- Job: stays on a robot's tool flange, so that the gripper can be taken off as one tested unit.
- Datum: the tool face, with z toward the gripper.
- Flange (ISO 9409-1-50-4-M6), 76 mm across: a 31.5 mm recess, four M6 threads on a 50 mm circle at 45°, and a hole for a 6 mm pin at radius 25, at 0°.
- Gripper plate, 76 mm across: a 20 mm spigot 3 mm long, and clearance for four M4 screws at radius 32, at 70, 110, 250 and 290°. The same pin runs on into it.
- The gripper must sit flat, and its screws are reached from its own side.
- Room between flange and gripper: 8 mm at most.
- Load: 1.5 kg held 188 mm from the tool face, and 36 N m peak torque about z.
- 200 a year, indoors, splashed now and then.

Two screw patterns have to share one thin disc: M6 to the robot, M4 to the gripper. I turn it from 6061, 76 mm across and 6 mm thick.

The M6 heads are countersunk and lie 0.3 mm below the face, so the gripper sits flat. Their cones take 3.4 mm, which leaves 2.3 mm of straight hole beneath. The same 6 mm gives the M4 threads 1.5 diameters.

A 31.46 mm spigot, 3 mm long, centres the disc in the flange, and a 20 mm bore centres the gripper. The pin is pressed into a 5.98 mm hole right through, so one pin clocks all three parts. If it took the whole 36 N m, it would carry 36 / 0.025 = 1,440 N, or 40 N/mm² on the hole's wall.

The part in FreeCAD (millimetres):

```python
"""Gripper coupling."""

import math
import FreeCAD as App
import Part
from FreeCAD import Vector

CLEAR = {2: 2.4, 3: 3.4, 4: 4.5, 5: 5.5, 6: 6.6, 8: 9, 10: 11}
SUNK_HEAD = 2.24  # ISO 10642: head across, in diameters
LEAD_IN = 0.5


def polar(r, angle, z=0):
    return Vector(r * math.cos(math.radians(angle)), r * math.sin(math.radians(angle)), z)


def bolt_circle(d, count, z=0, start=0):
    return [polar(d / 2, start + 360 * k / count, z) for k in range(count)]


def chamfered(section):
    """The corners of a turned section given as (diameter, z) or (diameter, z, chamfer)."""
    points, out = [Vector(c[0] / 2, 0, c[1]) for c in section], []
    for k, (p, corner) in enumerate(zip(points, section)):
        sides = (points[k - 1], points[(k + 1) % len(points)])
        out += [p + (q - p).normalize() * corner[2] for q in sides] if len(corner) > 2 else [p]
    return out


def turned(section):
    points = chamfered(section)
    face = Part.Face(Part.makePolygon(points + points[:1]))
    return face.revolve(Vector(0, 0, 0), Vector(0, 0, 1), 360)


def sunk_hole(d, depth, lead=3):
    """The room of a countersunk screw whose head is flush with z = 0."""
    head = SUNK_HEAD * d
    return turned([(0, lead), (head, lead), (head, 0), (CLEAR[d], (CLEAR[d] - head) / 2), (CLEAR[d], -depth), (0, -depth)])


D = 50  # stator outside, and bore of the crossed roller bearing
LINK = D + 26  # outside of link and band
HEAD_SINK = 0.3
TOOL_CIRCLE = 50
TOOL_RECESS = 31.5
TOOL_PIN = 6
COUPLING = 6
COUPLING_BORE = 20
GRIP_SCREWS = [polar(32, angle, -5) for angle in (70, 110, 250, 290)]  # beside the gripper's body, where a key reaches them
COUPLING_SECTION = [(COUPLING_BORE, -3), (TOOL_RECESS - 0.04, -3, LEAD_IN), (TOOL_RECESS - 0.04, 0), (LINK, 0, LEAD_IN), (LINK, COUPLING, LEAD_IN),
                    (COUPLING_BORE, COUPLING, LEAD_IN)]
COUPLING_SCREWS = bolt_circle(TOOL_CIRCLE, 4, COUPLING - HEAD_SINK, 45)

coupling = turned(COUPLING_SECTION)
holes = [sunk_hole(6, COUPLING).translated(p) for p in COUPLING_SCREWS]
holes.append(Part.makeCylinder(TOOL_PIN / 2 - 0.01, COUPLING + 10, Vector(TOOL_CIRCLE / 2, 0, -5)))
holes += [Part.makeCylinder(2, COUPLING + 10, p) for p in GRIP_SCREWS]

result = coupling.cut(holes)
Part.show(result)
```
